A steered drive wheel of an indoor robot base needs its running surface, on a steel rim 111 mm across and 33 mm long. From the middle of the tread the rim reaches from −15 to 18 mm. It has three grooves, 4 mm wide and 1 mm deep, at −9, 0 and 9 mm, and six lengthwise flutes 1.6 mm deep that run from the −15 mm end to 12 mm. The axle must stand 62.5 mm over the floor, and the fork above, with its screw heads, leaves a radius of 65.5 mm. The wheel carries up to 1.4 kN, drives with 25 N m at peak, and is often turned about its upright axis while standing. Floors are smooth and washed, and must not be marked. 800 a year.

The rim and the axle's height leave 7 mm of radius for the tyre. Polyurethane (TPU) bears the load at that thickness, resists scrubbing and doesn't mark the floor.

It is moulded straight onto the primed rim and fills its grooves and flutes. Peak torque shears the bond with only 25 / 0.0555 = 450 N over some 10,400 mm², about 0.04 MPa. The grooves hold it sideways and the flutes hold it against the torque, should the bond fail in places.

The tyre covers 30 mm and leaves 3 mm of the rim bare at one end. Jaws hold that end while the tread is turned, so it runs true to the rim and no gate mark stays.

The tread is 24 mm wide with a 0.3 mm crown, so the middle presses hardest and the edges scrub less when the wheel turns on the spot. They still bear: the patch reaches them once the middle sinks by 0.3 mm, which takes under 0.5 kN with TPU of 95 Shore A, and the wheel carries up to 1.4 kN. Bevels lead from it to the sides, so there is no sharp shoulder to tear.

CAD program (CadQuery, mm):

```python
"""Tyre."""

import cadquery as cq

WHEEL_D, TYRE_W, TREAD_W, CROWN = 125, 30, 24, 0.3
AXLE_Z = WHEEL_D / 2
RIM_R, RIM_BORE_R, HUB_TURN = 55.5, 48, -4
SIDEWALL_R = RIM_R + 2
FLANGE_W = 18
RIM_GROOVES, RIM_GROOVE_W, RIM_GROOVE_DEPTH, RIM_FLUTE_D, RIM_FLUTE_DEPTH, RIM_FLUTE_END = (-9, 0, 9), 4, 1, 10, 1.6, 12


def band(r0, r1, z0, z1):
    """A plain ring."""
    return cq.Workplane("XY", origin=(0, 0, z0)).circle(r1).circle(r0).extrude(z1 - z0)


def make_rim():
    """The tyre flows into its grooves and flutes, which key it sideways and against the torque."""
    rim = band(RIM_BORE_R, RIM_R, -TYRE_W / 2, FLANGE_W)
    for w in RIM_GROOVES:
        rim = rim.cut(band(RIM_R - RIM_GROOVE_DEPTH, RIM_R, w - RIM_GROOVE_W / 2, w + RIM_GROOVE_W / 2))
    flutes = (
        cq.Workplane("XY", origin=(0, 0, -TYRE_W / 2))
        .polarArray(RIM_R - RIM_FLUTE_DEPTH + RIM_FLUTE_D / 2, HUB_TURN, 360, 6)
        .circle(RIM_FLUTE_D / 2)
        .extrude(TYRE_W / 2 + RIM_FLUTE_END)
    )
    return rim.cut(flutes)


shoulder, root = AXLE_Z - CROWN, RIM_R - RIM_FLUTE_DEPTH - 0.2
tyre = (
    cq.Workplane("XZ")
    .moveTo(shoulder, -TREAD_W / 2)
    .lineTo(SIDEWALL_R, -TYRE_W / 2)
    .lineTo(root, -TYRE_W / 2)
    .lineTo(root, TYRE_W / 2)
    .lineTo(SIDEWALL_R, TYRE_W / 2)
    .lineTo(shoulder, TREAD_W / 2)
    .threePointArc((AXLE_Z, 0), (shoulder, -TREAD_W / 2))
    .close()
    .revolve(360, (0, 0, 0), (0, 1, 0))
    .cut(make_rim())
)

result = tyre
```
